Solar panels fold for launch and swing open once in orbit. This is the fixed half of their spring hinge; 16 a year.

Datum: the pin's axis and mid-length; "back" is toward the fixed tube.
- Pin: 8 mm. The moving half is 43.6 mm wide over its bushes, with a 10 mm knuckle radius.
- Tube: 30 x 60 x 1.5 mm, its end 20 mm back and its middle 20 mm below the pin. Half of the tubes have a 5.5 mm hole in one narrow face, 19 mm from the end, on the left or the right. The others are only 40 mm long.
- Stops the moving half when open, and when folded by 180°.
- Spring: 32.2 mm across, 1.13 N m. Its 2.2 mm leg points back, 15 mm below the pin and 11.75 mm off the middle, and ends 23 mm behind the pin.
- Latch: two M4 screws from below, 13 mm back, ±7 mm; pulls up to 1,100 N.
- Damper: two M4 screws on either end face, 22 and 31 mm from the pin, 22° back from straight down.

Stops, pin and spring must keep their places to each other, so I mill them from one block of 7075.

The slot for the moving half is 44.8 mm wide. That gives 0.6 mm of play on each side, which takes up the scatter of welded frames. The cheeks left are 7.6 mm thick. With 1,100 N on the pin they bear 1,100/(2 x 8 x 7.6) = 9 MPa. The slot reaches 17 mm back and 17 mm down, so the spring clears it by 0.9 mm. Its 3.2 mm corners suit a 6 mm cutter.

The front face under the pin is the stop when open. The flat top, level with the pin's axis, is the stop when folded.

A tang of 26.8 x 56.8 x 38 mm enters the tube with 0.1 mm all round for adhesive, and has an M5 thread on either side for that hole. The spring leg gets a 3 mm hole. Damper threads are in both end faces, so one fork serves left and right.

The part in CadQuery (millimetres):

```python
"""Hinge fork. The pin lies along z, with its mid-length at the origin; back is -x, and up is +y."""

import math
import cadquery as cq

GLUE = 0.1  # play of a bonded seat
RAIL = (30, 60)
FRAME_WALL = 1.5
PIN_OFF, HEAD, KNUCKLE_R, PIN_D, TANG_L, LEAD_IN = 20, 20, 10, 8, 38, 0.5
HINGE_BACK, HINGE_HALF = PIN_OFF + RAIL[0] / 2, RAIL[1] / 2
THROAT_X = 17
THROAT_Y = 17
FORK_GAP = 22.4
SPRING_R = 15
SPRING_WIRE = 2.2
SPRING_TURNS = 10
SPRING_PITCH = 2.35
SPRING_LEG = 23
SPRING_Z, SPRING_HOLE = SPRING_TURNS * SPRING_PITCH / 2, 3
LATCH_SCREW = (-13, 7)
DAMPER_SPREAD = 22
FOOT_SCREWS = (22, 31)
LEVER_SCREW = 27
PITCH = {3: 0.5, 4: 0.7, 5: 0.8, 6: 1, 8: 1.25, 10: 1.5, 12: 1.75, 16: 2, 20: 2.5}
X, Y, Z = cq.Vector(1, 0, 0), cq.Vector(0, 1, 0), cq.Vector(0, 0, 1)


def sin(a):
    return math.sin(math.radians(a))


def cos(a):
    return math.cos(math.radians(a))


def level(points, z):
    return [(x, y, z) for x, y in points]


def drill(part, d, points, along, depth):
    """Holes from the points, into the part."""
    for p in points:
        part = part.cut(cq.Workplane(cq.Plane(p, normal=along)).circle(d / 2).extrude(depth))
    return part


def tap(part, d, points, along, depth):
    """Blind threads, drilled three pitches deeper."""
    part = drill(part, d, points, along, depth)
    return drill(part, d - PITCH[d], points, along, depth + 3 * PITCH[d])


TANG = (RAIL[0] - 2 * FRAME_WALL - 2 * GLUE, RAIL[1] - 2 * FRAME_WALL - 2 * GLUE)
TANG_SCREW = HEAD + TANG_L / 2


def hinge_leaf(side):
    """Head, knuckle and tang on that side of the pin: -1 for the fork, 1 for the moving half."""
    tang = (
        cq.Workplane()
        .box(TANG_L, *TANG)
        .edges("|X")
        .fillet(1)
        .faces(">X" if side > 0 else "<X")
        .chamfer(LEAD_IN)
        .translate((side * (HEAD + TANG_L / 2), -PIN_OFF, 0))
    )
    leaf = (
        cq.Workplane()
        .box(HEAD, HINGE_BACK, 2 * HINGE_HALF)
        .translate((side * HEAD / 2, -HINGE_BACK / 2, 0))
        .union(cq.Workplane().cylinder(2 * HINGE_HALF, KNUCKLE_R))
        .edges(
            cq.selectors.NearestToPointSelector((0, -KNUCKLE_R, 0))
            + cq.selectors.NearestToPointSelector((side * KNUCKLE_R, 0, 0))
        )
        .fillet(3.2)
        .union(tang)
    )
    for way in (-1, 1):
        leaf = tap(leaf, 5, [(side * TANG_SCREW, -PIN_OFF, way * TANG[1] / 2)], Z * -way, 11)
        screws = damper_screws(side, FOOT_SCREWS if side < 0 else [LEVER_SCREW])
        leaf = tap(leaf, 4, level(screws, way * HINGE_HALF), Z * -way, 10)
    seat = (SPRING_HOLE - SPRING_WIRE) / 2 - SPRING_R  # the spring's leg bears on the side of its hole
    return drill(leaf, SPRING_HOLE, [(side * KNUCKLE_R, seat, side * SPRING_Z)], X * side, SPRING_LEG - KNUCKLE_R + 2)


def damper_screws(side, radii):
    return [(side * r * sin(DAMPER_SPREAD), -r * cos(DAMPER_SPREAD)) for r in radii]


def lead_in(part, d):
    """Chamfers both mouths of the bore on the pin's axis."""
    return (
        part.faces("<Z or >Z")
        .edges("%CIRCLE")
        .filter(lambda e: abs(e.radius() - d / 2) < 0.01)
        .chamfer(LEAD_IN)
    )


def throat(side, z0, z1):
    """Room for the other leaf's knuckle or for the spring, milled from +y."""
    return (
        cq.Workplane()
        .box(40, 40, z1 - z0)
        .edges("|Y")
        .fillet(3.2)
        .translate((side * (THROAT_X - 20), 20 - THROAT_Y, (z0 + z1) / 2))
    )


fork = hinge_leaf(-1).cut(throat(-1, -FORK_GAP, FORK_GAP))
fork = drill(fork, PIN_D, [(0, 0, HINGE_HALF)], -Z, 2 * HINGE_HALF)
fork = lead_in(fork, PIN_D)
fork = tap(fork, 4, [(LATCH_SCREW[0], -HINGE_BACK, z) for z in (-LATCH_SCREW[1], LATCH_SCREW[1])], Y, 9)

result = fork
```
